Design the short axle that carries and drives one wheel of a 12 kg robot. Positions are measured outwards from the hull's side face.

- Drive comes from a coupling disc with a slot 4 mm wide and 3 mm deep. The slot is open towards the axle at 8.7.
- Two 12 × 24 × 6 ball bearings have their inner sides at 10 and 28.5. Both inner rings must be fixed on the axle.
- A 10 mm lip seal runs from 35.5 to 42.5.
- A hexagon hub with a 10 mm bore sits from 43.5 to 57 and is held by a 3 mm cross pin at 46.5.
- An M5 screw and washer clamp the wheel. The washer seats at 60 and must not bottom on the axle.
- Kerb drop: 260 N up at 44, with 130 N sideways at the ground, 73 mm below the axis. Stall torque is 2 N m.
- Mud and water outside the seal.
- 180 a year.

Water reaches the seal's track and the outer end, so the axle is stainless. Grade 303 turns freely, which matters at 180 a year. Bearing journals and seal track are ground.

A 14 mm collar between the bearings locates both. Each bearing is pressed on from its own end: the inner one passes an 11.8 mm stub and the outer one the 10 mm seal track, so neither scrapes a finished surface.

A 3.95 mm tang, 3 mm high, is milled on the inner end for the coupling.

At the step down to 10 mm, the drop gives 260 × 9.5 + 130 × 73 = 11,960 N mm, or 122 MPa. The cross-hole is the weakest place. If all the bending passes there, with the side force inwards, it sees 211 MPa, against about 240 MPa yield.

The axle ends at 59. The 1 mm left under the washer makes the screw clamp the wheel and not the axle. The thread is 7.5 mm deep.

The model, in FreeCAD:

```python
"""Stub axle. Each bearing is pressed on from its own end, by its inner ring, up to the collar; neither touches the seal's track."""

import FreeCAD as App
import Part
from FreeCAD import Vector

COUPLING_D = 15
LUG_W = 4
LUG_H = 3
WHEEL_BEARING, BEARING_ZS = (12, 24, 6), (10, 28.5)  # 6901
SHAFT_SEAL = (10, 22, 7)
AXLE_D, AXLE_COLLAR_D, AXLE_STUB_D, AXLE_ZS, AXLE_THREAD = SHAFT_SEAL[0], 14, 11.8, (6, 59), 7.5  # it ends 1 short of the washer, which so clamps the rim
HUB_PIN_Z = 46.5
HUB_PIN = 3
SLIP = 0.05
UP = Vector(0, 0, 1)
LEFT = Vector(1, 0, 0)


def turned(*points):
    """A round piece, revolved about z from its half section (r, z)."""
    section = [Vector(r, 0, z) for r, z in points]
    face = Part.Face(Part.makePolygon(section + section[:1]))
    return face.revolve(Vector(0, 0, 0), UP, 360)


def cut_lugs(z):
    """Two flats leave a strip across an end face."""
    width = LUG_W - SLIP
    strip = Part.makeBox(2 * COUPLING_D, width, LUG_H, Vector(-COUPLING_D, -width / 2, z))
    return Part.makeCylinder(COUPLING_D, LUG_H, Vector(0, 0, z)).cut(strip)


BEARING_ENDS = [z + WHEEL_BEARING[2] for z in BEARING_ZS]

stub, journal, collar, track, lead = AXLE_STUB_D / 2, WHEEL_BEARING[0] / 2, AXLE_COLLAR_D / 2, AXLE_D / 2, 0.3
start, end = AXLE_ZS
axle = turned(
    (0, start), (stub - lead, start), (stub, start + lead), (stub, BEARING_ZS[0] - lead), (journal, BEARING_ZS[0]), (journal, BEARING_ENDS[0]),
    (collar, BEARING_ENDS[0]), (collar, BEARING_ZS[1]), (journal, BEARING_ZS[1]), (journal, BEARING_ENDS[1] - lead), (journal - lead, BEARING_ENDS[1]),
    (track, BEARING_ENDS[1]), (track, end - 1.5), (track - 0.6, end), (0, end))
axle = axle.cut(cut_lugs(start))
axle = axle.cut(Part.makeCylinder(5 / 2, AXLE_THREAD, Vector(0, 0, end - AXLE_THREAD)))  # M5
axle = axle.cut(Part.makeCylinder(HUB_PIN / 2, 2 * AXLE_D, Vector(-AXLE_D, 0, HUB_PIN_Z), LEFT))

result = axle
Part.show(result)
```
